Output shaft for a pneumatic rotary actuator. All z positions are in mm from the tooling face, rearward.

- Hub: z 0 to 21.85; the shaft must not stand proud of it. Two M8 cone-point screws at z 8, 90° points with 2 mm tips reaching to radius 6.8, must draw it rearward.
- Ball bearings, 17 mm bore, inner rings pressed on: z 21.85 to 35.85 and 71.15 to 85.15.
- Racks, module 1, 20°, either side at 8.5 pitch radius, z 37.5 to 56.5.
- Stop cam: z 59.15 to 70.15. Washers, 1 mm, lie inboard of both bearings.

Hub and cam take the shaft's torque; their bores will follow your section. Grease must not escape under the rear inner ring; at the front, a toothed rubber seal in the hub's end, z 20.65 to 21.85, fills the gaps between your teeth. The body's rear face is z 90.

Loads: 2,846 N sideways at z 0, 809 N along, 6.8 N m, and 1.21 kN on a 16 mm wide tooth. 1,500 a year.

Pitch radius and module give 17 teeth. Hobbing them over the full length makes gear and splines in one pass. The tips are ground to 17.012 mm for the bearings, hub and cam, and stay at 19 mm only between front washer and cam.

The side load bends the shaft most at the front bearing: 2,846 N × 28.85 mm = 82 N m. On the 14.5 mm root circle that is 274 MPa, so this journal has no groove. 42CrMo4 carries it, and induction hardening protects the teeth, whose roots see about 250 MPa.

The O-ring groove lies under the rear bearing, where the side load's bending has run out. At 14 mm diameter it is cut below the tooth roots, so the ring closes every gap.

A 90° vee groove, centred 0.3 mm behind the hub screws, makes their points bear on one flank and draw the hub rearward. The shaft starts 0.4 mm behind the tooling face.

The model, in FreeCAD:

```python
"""Pinion. The teeth run from end to end; ground down, they are the journals and the spline for cam and hub.

Only the rear journal has a seal groove: the front one carries the side load's 82 N m, and is left whole."""

import FreeCAD as App
import Part
from FreeCAD import Vector
from math import acos, cos, pi, radians, sin, sqrt, tan

MODULE, TEETH = 1, 17
PRESSURE_ANGLE, BACKLASH = 20, 0.08  # off each member's teeth
PITCH_R, TOOTH_PITCH = MODULE * TEETH / 2, pi * MODULE
TIP_R, ROOT_R = PITCH_R + MODULE, PITCH_R - 1.25 * MODULE
BODY_D = 73
LEAD_IN = 0.4
BEARING_BORE = 17
BEARING_W = 14
BEARING_SPAN = 49.3
BEARING_SINK = (BODY_D - BEARING_SPAN - BEARING_W) / 2
SEAT_DEPTH = BEARING_SINK + BEARING_W
HUB_T = 16
HUB_GAP = 1
HUB_SCREW_Z = HUB_T / 2
VEE_APEX_R, VEE_ROOT_R, VEE_DRAW = 5.5, 1.2, 0.3  # the 90 degree groove lies nearer the bearing than the screws
VEE_Z = HUB_SCREW_Z + VEE_DRAW
FRONT_Z = HUB_T + HUB_GAP
JOURNAL_D = BEARING_BORE + 0.012  # m5
WASHER_T = 1
CAM_T = 11
PINION_SINK = 4
PINION_FROM = 0.4  # so that tooling seats on the hub alone
PINION_TO = FRONT_Z + BODY_D - PINION_SINK
GEAR_FROM = FRONT_Z + SEAT_DEPTH + WASHER_T
GEAR_TO = FRONT_Z + BODY_D - SEAT_DEPTH - WASHER_T - CAM_T
BEARING_Z = [FRONT_Z + BEARING_SINK, FRONT_Z + BODY_D - SEAT_DEPTH]
PINION_SEAL_Z = BEARING_Z[1] + BEARING_W / 2
PINION_GROOVE_D = 14
PINION_GROOVE_W = 2.4
CENTRE_D = 3
CENTRE_DEPTH = CENTRE_D / 2 / tan(radians(30))


def polar(r, angle):
    return Vector(r * cos(angle), r * sin(angle), 0)


def flank(r):
    """Half the angle that a pinion tooth takes up at radius r; radial below the base circle."""
    alpha = radians(PRESSURE_ANGLE)
    at = acos(min(PITCH_R * cos(alpha) / r, 1))
    return (TOOTH_PITCH / 2 - BACKLASH) / (2 * PITCH_R) + tan(alpha) - alpha - tan(at) + at


def flank_radii(inner, outer):
    base = PITCH_R * cos(radians(PRESSURE_ANGLE))
    return inner, base, (base + outer) / 2, outer


def toothed(inner, outer):
    """The pinion's section between two radii, with a gap on the x axis."""
    radii = flank_radii(inner, outer)
    pitch = 2 * pi / TEETH
    edges = []
    for i in range(TEETH):
        middle = (i + 0.5) * pitch
        lower = [polar(r, middle - flank(r)) for r in radii]
        upper = [polar(r, middle + flank(r)) for r in radii]
        next_tooth = polar(inner, middle + pitch - flank(inner))
        edges += [
            Part.LineSegment(lower[0], lower[1]).toShape(),
            Part.Arc(lower[1], lower[2], lower[3]).toShape(),
            Part.Arc(lower[3], polar(outer, middle), upper[3]).toShape(),
            Part.Arc(upper[3], upper[2], upper[1]).toShape(),
            Part.LineSegment(upper[1], upper[0]).toShape(),
            Part.Arc(upper[0], polar(inner, middle + pitch / 2), next_tooth).toShape(),
        ]
    return Part.Face(Part.Wire(edges))


def half_section(*points):
    """A section of (radius, z) points, to be revolved about z."""
    corners = [Vector(x, 0, z) for x, z in points]
    return Part.Face(Part.makePolygon(corners + corners[:1]))


r, reach = JOURNAL_D / 2, TIP_R - VEE_APEX_R
pinion = half_section((0, PINION_FROM), (r - LEAD_IN, PINION_FROM), (r, PINION_FROM + LEAD_IN),
                      (r, GEAR_FROM), (TIP_R, GEAR_FROM), (TIP_R, GEAR_TO), (r, GEAR_TO + TIP_R - r),
                      (r, PINION_TO - LEAD_IN), (r - LEAD_IN, PINION_TO), (0, PINION_TO))
pinion = pinion.revolve(Vector(0, 0, 0), Vector(0, 0, 1), 360)
pinion = pinion.common(toothed(ROOT_R, TIP_R + 0.1).extrude(Vector(0, 0, PINION_TO)))

groove_from = Vector(0, 0, PINION_SEAL_Z - PINION_GROOVE_W / 2)
seal_groove = Part.makeCylinder(TIP_R, PINION_GROOVE_W, groove_from)
seal_groove = seal_groove.cut(Part.makeCylinder(PINION_GROOVE_D / 2, PINION_GROOVE_W, groove_from))
pinion = pinion.cut(seal_groove)

# The vee's sides run at 45 degrees into the arc at its root
side = VEE_ROOT_R / sqrt(2)
root_low = Vector(VEE_APEX_R + side, 0, VEE_Z - side)
root_mid = Vector(VEE_APEX_R + VEE_ROOT_R * (sqrt(2) - 1), 0, VEE_Z)
root_high = Vector(VEE_APEX_R + side, 0, VEE_Z + side)
mouth_low = Vector(TIP_R, 0, VEE_Z - reach)
mouth_high = Vector(TIP_R, 0, VEE_Z + reach)
vee = Part.Face(Part.Wire([
    Part.LineSegment(mouth_low, mouth_high).toShape(),
    Part.LineSegment(mouth_high, root_high).toShape(),
    Part.Arc(root_high, root_mid, root_low).toShape(),
    Part.LineSegment(root_low, mouth_low).toShape(),
]))
pinion = pinion.cut(vee.revolve(Vector(0, 0, 0), Vector(0, 0, 1), 360))

for way, z in ((-1, PINION_FROM), (1, PINION_TO)):
    # centre holes for hobbing and grinding
    pinion = pinion.cut(Part.makeCone(CENTRE_D / 2, 0, CENTRE_DEPTH, Vector(0, 0, z), Vector(0, 0, -way)))

result = pinion.removeSplitter()
Part.show(result)
```
